Six 8 W tubes for 302 nm, 16 mm across and 288 mm long, must light a 260 x 250 mm window above them evenly, and need a part that holds them and turns their downward light up. Its datum is the middle of the row on top of four M3 standoffs at (±100, ±63): the tubes run along x at y ±21, ±63 and ±105, in holders with a foot of 10 x 18 mm that clip into 7 x 6 mm holes at x ±149.5 and hold the tube's axis 16 mm above their seat. A thermal cut-out, 16 mm across on an M4 stud, must feel the part's heat and open at 55 °C. The drawer round it leaves x ±174 between the screw ends in its sides, y from -133 to 128 and 42 mm of height, with ballasts behind that up to x 117; 1,000 drawers are built a year.

Bare bright aluminium reflects ultraviolet and spreads heat, so one sheet can be reflector, lamp carrier and heat path to the cut-out. It is 1 mm thick, laser cut and folded, and left unpainted.

Between the tubes the sheet is folded into five ridges, 22 mm wide with 20° slopes. Light from a tube's axis meets the middle of a slope 15.5 mm across and 14 mm down, at 42°, and leaves at 42 + 2 x 20 = 82°, almost straight up into the dark strip between two tubes. A flat sheet would send it off at 42°, toward the next tube. The ridges leave flats 20 mm wide, enough for the 18 mm holders.

Front and back walls, 30.5 mm high, rise past the tops of the tubes and return light that would leave sideways. The cut-out sits on the back wall at x 154, clear of the ballasts. Twelve holes take the holders, and four 3.4 mm holes under two of the tubes take the screws.

CAD program (build123d, mm):

```python
"""Lamp pan. The reflector ridges are folded in the pan itself.
The datum, the middle of the tube row on top of the standoffs, lies at (0, 108, 172)."""

import math
from build123d import *

def pairs(x, *others):
    """Places on both sides of the middle."""
    return [(side * x, other) for other in others for side in (-1, 1)]


SHEET = 1.5
M3 = 3.4
M4 = 4.5
TRAY_Z = 166
FIELD_Y = 108
TUBE_LONG = 288
TUBE_PITCH = 42
TUBE_Y = [FIELD_Y + (k - 2.5) * TUBE_PITCH for k in range(6)]
PAN, PAN_X, PAN_Z, PAN_WALL, RIDGE_W, RIDGE_SLOPE = 1, 165, TRAY_Z + 6, 30, 22, 20
PAN_END, CUT_OUT = 2.5 * TUBE_PITCH + 17, (154, 193)
HOLDER, HOLDER_HOLE = (10, 18, 24), (7, 6)
HOLDER_X = TUBE_LONG / 2 + 0.5 + HOLDER[0] / 2
PAN_SCREWS = pairs(100, TUBE_Y[1], TUBE_Y[4])


def upright(y):
    """A sketch plane across the product at depth y: (x, z), facing the user."""
    return Plane.XZ.offset(-y)


def holes(plane, points, d, depth):
    """Round holes that reach depth to both sides of a plane."""
    with BuildPart() as p:
        with Locations(plane), Locations(*points):
            Cylinder(d / 2, 2 * depth)
    return p.part


def folded(points, thickness=SHEET):
    """The section of a bent sheet about its middle line."""
    with BuildSketch() as s:
        with BuildLine():
            FilletPolyline(*points, radius=1.5 * thickness)
        trace(line_width=thickness)
    return s.sketch


rise, z = RIDGE_W / 2 * math.tan(math.radians(RIDGE_SLOPE)), PAN_Z + PAN / 2
front, back = FIELD_Y - PAN_END, FIELD_Y + PAN_END
ridges = [(y + TUBE_PITCH / 2 + k * RIDGE_W / 2, z + rise * (k == 0)) for y in TUBE_Y[:-1] for k in (-1, 0, 1)]
with BuildPart() as p:
    with BuildSketch(Plane.YZ):
        add(folded([(front, z + PAN_WALL), (front, z), *ridges, (back, z), (back, z + PAN_WALL)], PAN))
    extrude(amount=PAN_X, both=True)
    with BuildSketch(Plane.XY.offset(PAN_Z)), Locations(*pairs(HOLDER_X, *TUBE_Y)):
        Rectangle(*HOLDER_HOLE)
    extrude(amount=PAN, mode=Mode.SUBTRACT)
    add([holes(Plane.XY.offset(PAN_Z), PAN_SCREWS, M3, 2), holes(upright(back), [CUT_OUT], M4, 2)], mode=Mode.SUBTRACT)

result = p.part
```
